The legs of a reception robot are one smooth column, split into front and back. This is the back half, which comes off to reach the controller. Heights are above the floor; y runs rearward from the mast's axis.

- Front half: meets this one at y = 0. Half widths there: 120 mm at 470 mm height, 137 at 610, 158 at 680, 165 at 745. The seam should show no more than 0.6 mm.
- Bottom: sits round a lip of 116.3 mm radius, above a band that ends at 431 mm.
- Top: meets the torso along a shallow V through 787 mm at x = ±161, rising 22 degrees outward, its tip rounded to 250 mm radius. A strip bonded behind this joint makes the shell one piece with the torso's back, and the two come off together.
- Inside: ribs with M4 inserts at 535 and 655 mm height, facing sideways at y = 22. Wiring reaches y = 104 near the middle line.
- Wiped daily; 150 a year.

Split at y = 0, the column is widest exactly at the cut, so the half draws straight off a tool. That allows vacuum-forming in ABS, with one cheap tool for a large piece at 150 a year. The router trims the edges, and the outside is painted gloss.

The wall is 3 mm. At the bottom this gives an inside radius of 117 mm, which drops over the lip with 0.7 mm to spare, so the lip places the shell before any screw is in. Each edge is cut back 0.3 mm, which makes seams of 0.6 mm as drawn.

Above, the edge follows the torso's V; the large tip radius brings its lowest point to about 741 mm. Four 5 mm holes, two on each side at the ribs' heights, take M4 screws with play for the forming. They sit just behind the side seam, where they pull the edge onto the ribs and stay out of sight from the front. Their play is 0.5 mm each way and could open the side seams to 1.1 mm, so the shell is pushed forward onto 0.5 mm feelers in both seams before the screws are tightened.

The model, in build123d:

```python
"""Rear leg shell."""

import math
from bisect import bisect
from functools import cache
from itertools import accumulate
from build123d import *

SKIRT_ROWS = ((12, 324, 227, 24), (55, 321, 224, 6), (100, 317, 220, 0), (150, 293, 208, 0), (200, 251, 187, 0),
              (250, 205, 163, 0), (300, 164, 144, 0), (350, 137, 131, 0), (395, 122, 122, 0), (435, 116, 116, 0))
BODY_ROWS = ((405, 120, 120, 120, 2), (470, 120, 119, 120, 2), (540, 124, 117, 120, 2), (610, 137, 120, 124, 2.1),
             (680, 158, 125, 130, 2.2), (745, 165, 125, 131, 2.2), (810, 155, 117, 121, 2.2), (876, 131, 103, 104, 2.2),
             (940, 120, 96, 95, 2.2), (1020, 126, 100, 96, 2.3), (1100, 139, 110, 100, 2.4), (1165, 151, 112, 100, 2.5),
             (1215, 163, 104, 94, 2.6), (1250, 164, 92, 85, 2.6), (1276, 152, 77, 73, 2.5), (1289, 123, 61, 59, 2.3),
             (1296, 75, 44, 43, 2.1), (1299, 28, 24, 24, 2))
HEAD_ROWS = ((0, 105, 109, 106, 104, 2.6), (50, 98, 98, 100, 98, 2.4), (96, 80, 77, 83, 81, 2.1), (138, 55, 55, 55, 55, 2))
UPPER_ARM_ROWS = ((146, 1219, 60, 57, 0), (175, 1212, 54, 55, 20), (196, 1189, 45, 51, 50), (207, 1148, 38, 45, 78), (213, 1090, 36, 40, 88), (214, 1050, 35, 38, 90))
FOREARM_ROWS = ((0, 10, 35, 38, 0), (0, -25, 35, 38, 10), (-16, -65, 34, 37, 50), (-58, -80, 33, 34, 88), (-110, -72, 28, 28, 104), (-169, -56, 22, 21, 106))
WALL = 3
SEAM = 0.3
LEG_Z = 431
HIP_SIDE, HIP_FRONT, HIP_BACK = (161, 787), (45, 105), (22, 250)  # joint of torso and legs: x and z at the sides; slope and tip radius
RIB_Z = {"Shin": 535, "Hip": 655, "Waist": 900, "Chest": 1142}
SIDE_SCREW_Y = {"Shin": 22, "Hip": 22, "Waist": 22, "Chest": 48}  # at the chest the driver passes behind the arm
HEAD_Z = 1438


def sind(angle):
    return math.sin(math.radians(angle))


def cosd(angle):
    return math.cos(math.radians(angle))


@cache
def batten(rows):
    """A fair curve (natural cubic spline) through the rows: gives the row at any share of its length."""
    steps = [math.dist(a[:3], b[:3]) for a, b in zip(rows, rows[1:])]
    run = [0, *accumulate(steps)]
    bows = [[0] * len(rows[0]) for _ in rows]
    for _ in range(30):
        for k in range(1, len(rows) - 1):
            g, h = steps[k - 1], steps[k]
            bows[k] = [(6 * ((c - b) / h - (b - a) / g) - g * p - h * q) / (2 * (g + h)) for a, b, c, p, q in zip(*rows[k - 1:k + 2], bows[k - 1], bows[k + 1])]

    def row(share):
        k = min(max(bisect(run, share * run[-1]) - 1, 0), len(steps) - 1)
        t = (share * run[-1] - run[k]) / steps[k]
        return [(1 - t) * a + t * b - t * (1 - t) * steps[k] ** 2 * ((2 - t) * p + (1 + t) * q) / 6 for a, b, p, q in zip(rows[k], rows[k + 1], bows[k], bows[k + 1])]
    return row


def oval(turn, fullness):
    r = (abs(cosd(turn)) ** fullness + abs(sind(turn)) ** fullness) ** (-1 / fullness)
    return r * cosd(turn), r * sind(turn)


def skirt_form(share, turn):
    z, lobe, flank, tuck = batten(SKIRT_ROWS)(share)
    swell = (1 - cosd(3 * turn)) / 2
    r = flank + (lobe - flank) * swell - tuck * swell ** 7
    return Vector(r * cosd(turn + 30), r * sind(turn + 30), z)


def body_form(share, turn):
    z, half, front, back, fullness = batten(BODY_ROWS)(share)
    u, v = oval(turn + 45, fullness)
    return Vector(half * u, v * (back if v > 0 else front), z)


def leg_form(share, turn):
    return body_form(0.42 * share, turn)


def torso_form(share, turn):
    return body_form(0.22 + 0.78 * share, turn)


def head_form(share, turn):
    x, up, down, front, back, jaw = batten((*((-r[0], *r[1:]) for r in HEAD_ROWS[:0:-1]), *HEAD_ROWS))(share)
    u, v = oval(turn, 2 if sind(turn) > 0 else jaw)
    return Vector(x, u * (back if u > 0 else front), HEAD_Z + v * (up if v > 0 else down))


def upper_arm_form(share, turn):
    x, z, wide, deep, shoulder = batten(UPPER_ARM_ROWS)(share)
    u, v = oval(turn + 135, 2.2)
    return Vector(x, 0, z) + Vector(0, deep * v, -wide * u).rotate(Axis.Y, shoulder)


def forearm_form(share, turn):
    y, z, wide, deep, elbow = batten(FOREARM_ROWS)(share)
    u, v = oval(turn + 135, 2.2)
    return Vector(0, y, z) + Vector(-wide * u, deep * v).rotate(Axis.X, -elbow)


SECTIONS = {skirt_form: (13, 36), leg_form: (11, 24), torso_form: (40, 24), head_form: (9, 20), upper_arm_form: (12, 16), forearm_form: (14, 16)}


@cache
def skin(form, inset=0):
    """The solid lofted through a form's sections; with an inset, the room that lies so far under its surface."""
    count, around = SECTIONS[form]
    sections = []
    for i in range(count):
        s, points = i / (count - 1), []
        for t in (360 * j / around for j in range(around)):
            out = (form(s, t + 0.1) - form(s, t - 0.1)).cross(form(s + 0.001, t) - form(s - 0.001, t)).normalized()
            points.append(form(s, t) - out * inset)
        if i in (0, count - 1):  # the ends stay flat
            way = (form(s, 120) - form(s, 0)).cross(form(s, 240) - form(s, 0)).normalized()
            level = sum(p.dot(way) for p in points) / around
            points = [p + way * (level - p.dot(way)) for p in points]
        sections.append(Wire([Edge.make_spline(points, periodic=True, parameters=list(range(around + 1)))]))
    return Solid.make_loft(sections)


@cache
def spot(form, start, way):
    """The place, z outward, where a ray from inside leaves the skin."""
    hits = skin(form).faces().sort_by(SortBy.AREA)[-1].find_intersection_points(Axis(start, way))
    point, normal = max(hits, key=lambda hit: hit[0].dot(Vector(way)))
    return Plane(point, x_dir=Vector(0, 0, 1).cross(normal), z_dir=normal).location


def slab(x=(-400, 400), y=(-400, 400), z=(0, 1600)):
    return Solid.make_box(abs(x[1] - x[0]), abs(y[1] - y[0]), abs(z[1] - z[0]), Plane((min(x), min(y), min(z))))


def side_screws(*ribs):
    return [spot(rib_form(rib), (0, SIDE_SCREW_Y[rib], RIB_Z[rib]), (side, 0, 0)) for rib in ribs for side in (1, -1)]


def rib_form(rib):
    return leg_form if RIB_Z[rib] < HIP_SIDE[1] else torso_form


def hip_line(side):
    """All that lies above the joint of torso and legs, seen along y: a V with a round tip."""
    (slope, radius), (x, z) = HIP_BACK if side > 0 else HIP_FRONT, HIP_SIDE
    rise = sind(slope) / cosd(slope)
    with BuildSketch(mode=Mode.PRIVATE) as above:
        Polygon((0, z - x * rise), (x + 30, z + 30 * rise), (x + 30, 1400), (-x - 30, 1400), (-x - 30, z + 30 * rise), align=None)
        fillet(above.vertices().sort_by(Axis.Y)[0], radius)
    return above.sketch


def leg_half(side):
    with BuildPart() as half:
        add(slab(y=(side * SEAM, side * 200), z=(LEG_Z + SEAM, HIP_SIDE[1] + 15)))
        extrude(Plane.XZ * Pos(0, -SEAM) * hip_line(side), 300, both=True, mode=Mode.SUBTRACT)
        add(skin(leg_form), mode=Mode.INTERSECT)
        add(skin(leg_form, WALL), mode=Mode.SUBTRACT)
    return half.part


with BuildPart() as shell:
    add(leg_half(1))
    with Locations(*side_screws("Shin", "Hip")):
        Hole(5 / 2, 2 * WALL)

result = shell.part
```
